Central block of a nitrous oxide flow controller; 3,000 a year. Datum: midway between the ports, x toward the inlet, z up from the port plane, which the underside must clear.
- Ends, x ±31: flow axis z 14; M4 on a 19 square; 2 mm dowels 24 apart; seal ring 17/16.
- Inlet end: bypass holder, 13.97 across, its 12.9 screen (rim from 12.2) on a shoulder at x 9.36. Its cross hole, x 28.7, at any angle, feeds the upstream sensor tap.
- Top, z 28: sensor taps x 7.5 (behind the bypass) and 25.5, rings of 6; M4 at x 16.5, y ±8. Valve at x −10.5: flat hub 9.4 lifting 0.04, rim land 18 to 19.7, ring 20.4, M3 on an 18.6 square. Open area 1.4 mm².
- Sides, y ±16: M3 at x ±10, z 16.
- Underside: M4 at (12.5, 12.5) and (−12.5, −12.5).

Proof 10 bar.

With only 0.04 mm of lift, the seat needs a long edge. I cut a ring groove 1.5 wide between two lips of 0.25, and gas leaves over both: π x (4.8 + 8.3) x 0.04 = 1.65 mm².

The block is 316L, milled from six sides and electropolished. The lips lie in the same plane as the top's sealing faces, so one lapping finishes them all.

Every passage is a straight drilling. From the inlet come the 14 mm holder bore, a 12 mm space behind it and a 6 mm gallery; three 1.4 mm holes rise from the gallery into the seat groove. Gas returns through one hole inside the lips and two outside to the 4.6 mm outlet. About 0.9 mm of steel parts the gallery's tip from the outlet side, enough at 10 bar over so small a spot.

A relief of 15 mm, 12 deep, surrounds the holder, so its cross hole reaches the tap at any angle.

CAD program (build123d, mm):

```python
"""Body."""

from math import radians, tan
from build123d import *

PORT_D = 4.6
END_PITCH = 19
PLATE_T = 1
DOWEL_D = 2
DOWEL_PITCH = 24
DOWEL_DEPTH = 4.5
BODY_L, BODY_W, BODY_Z, BODY_TOP, BODY_R = 62, 32, 0.5, 28, 0.5
FOOT_PITCH, FOOT_MOUTH = 25, 4.4
AXIS_Z = 14
M3_DEPTH, M4_DEPTH, SIDE_DEPTH = 8.5, 7.5, 6.6  # drilled depths of tapped holes
FOIL_L = 22
SCREEN_WIRE = 0.18
SCREEN_NIP = 0.04
SCREEN_T = 2 * SCREEN_WIRE
BYPASS_D, BYPASS_X = 14, BODY_L / 2 + PLATE_T + SCREEN_NIP - FOIL_L - 2 * SCREEN_T
BYPASS_DEPTH, RELIEF_D, RELIEF_DEPTH = BODY_L / 2 - BYPASS_X - SCREEN_NIP, 15, 12
ENTRY_D = 12
PLENUM_X = 4
SENSOR_X, TAP_PITCH, TAP_D = 16.5, 18, 1.5
BASE_PITCH = 16
VALVE_X = -10.5
CHAMBER_D, CHAMBER_DEPTH, DRAIN_D, DRAIN_PITCH, DRAIN_X = 18, 2, 2, 2.4, VALVE_X - 7
SEAT_D, SEAT_LIP, SEAT_RING_D, SEAT_RING_W = 10.4, 0.25, 6.8, 1.5
GALLERY_D, GALLERY_X, FEED_D, FEED_ANGLES = 6, VALVE_X + 3, 1.4, (-32, 0, 32)
VALVE_PITCH = 18.6
LIP_IN, LIP_OUT = (SEAT_RING_D + s * (SEAT_RING_W + 2 * SEAT_LIP) for s in (-1, 1))
SEAT_BEVEL = (SEAT_D - LIP_OUT) / 2
FEEDS = [Rot(Z=angle) * Pos(SEAT_RING_D / 2, 0) for angle in FEED_ANGLES]
SKIRT_SCREW_PITCH, SKIRT_SCREW_Z, SKIRT_HOLE = 20, 16, 4.2


def revolved(*section):
    """A solid of revolution about z, from (radius, z) points."""
    with BuildPart() as solid:
        with BuildSketch(Plane.XZ):
            Polygon(*section, align=None)
        revolve(axis=Axis.Z)
    return solid.part


def ring(outside, inside, height):
    with BuildPart() as solid:
        with BuildSketch():
            Circle(outside / 2)
            Circle(inside / 2, mode=Mode.SUBTRACT)
        extrude(amount=height)
    return solid.part


def drilling(d, depth):
    """What a 140 degree drill takes out, from z = 0 downward."""
    return revolved((0, 0), (0, -depth - d / 2 * tan(radians(20))), (d / 2, -depth), (d / 2, 0))


def on_side(side, y):
    """The places of the two cover screws at the front (side 1) or the back (-1)."""
    return [Pos(s * SKIRT_SCREW_PITCH / 2, side * y, SKIRT_SCREW_Z) * Rot(X=-side * 90) for s in (-1, 1)]


top = Plane.XY.offset(BODY_TOP)
inlet, outlet = (Plane((s * BODY_L / 2, 0, AXIS_Z), x_dir=(0, 1, 0), z_dir=(s, 0, 0)) for s in (1, -1))
with BuildPart() as body:
    with BuildSketch(Plane.XY.offset(BODY_Z)):
        RectangleRounded(BODY_L, BODY_W, BODY_R)
    extrude(amount=BODY_TOP - BODY_Z)
    with Locations(inlet):
        CounterBoreHole(BYPASS_D / 2, RELIEF_D / 2, RELIEF_DEPTH, BYPASS_DEPTH)
        add(drilling(ENTRY_D, BODY_L / 2 - PLENUM_X), mode=Mode.SUBTRACT)
        add(drilling(GALLERY_D, BODY_L / 2 - GALLERY_X), mode=Mode.SUBTRACT)
    with Locations(outlet):
        add(drilling(PORT_D, BODY_L / 2 + VALVE_X), mode=Mode.SUBTRACT)
    with Locations(inlet, outlet):
        with GridLocations(END_PITCH, END_PITCH, 2, 2):
            Hole(2, M4_DEPTH)
        with GridLocations(DOWEL_PITCH, 0, 2, 1):
            Hole(DOWEL_D / 2, DOWEL_DEPTH)
    with Locations(top), Locations((VALVE_X, 0)):  # the seat: gas rises into the ring groove and leaves over both lips
        add(revolved((LIP_OUT / 2, 0), (SEAT_D / 2, -SEAT_BEVEL), (SEAT_D / 2, -CHAMBER_DEPTH), (CHAMBER_D / 2, -CHAMBER_DEPTH), (CHAMBER_D / 2, 0)), mode=Mode.SUBTRACT)
        with Locations((0, 0, -CHAMBER_DEPTH)):
            add(ring(SEAT_RING_D + SEAT_RING_W, SEAT_RING_D - SEAT_RING_W, CHAMBER_DEPTH), mode=Mode.SUBTRACT)
        CounterSinkHole(DRAIN_D / 2, LIP_IN / 2, BODY_TOP - AXIS_Z, 90)
        with Locations(*FEEDS):
            add(drilling(FEED_D, BODY_TOP - AXIS_Z), mode=Mode.SUBTRACT)
        with GridLocations(VALVE_PITCH, VALVE_PITCH, 2, 2):
            Hole(1.5, M3_DEPTH)
    with Locations(top), Locations((DRAIN_X, 0)), GridLocations(0, DRAIN_PITCH, 1, 2):
        add(drilling(DRAIN_D, BODY_TOP - AXIS_Z), mode=Mode.SUBTRACT)
    with Locations(top), Locations((SENSOR_X, 0)):
        with GridLocations(TAP_PITCH, 0, 2, 1):
            Hole(TAP_D / 2, BODY_TOP - AXIS_Z)
        with GridLocations(0, BASE_PITCH, 1, 2):
            Hole(2, M4_DEPTH)
    with Locations(*[Pos(s * FOOT_PITCH / 2, s * FOOT_PITCH / 2, BODY_Z) * Rot(X=180) for s in (1, -1)]):
        CounterSinkHole(2, FOOT_MOUTH / 2, M4_DEPTH, 90)
    with Locations(*on_side(1, BODY_W / 2), *on_side(-1, BODY_W / 2)):
        CounterSinkHole(1.5, SKIRT_HOLE / 2, SIDE_DEPTH, 90)

result = body.part
```
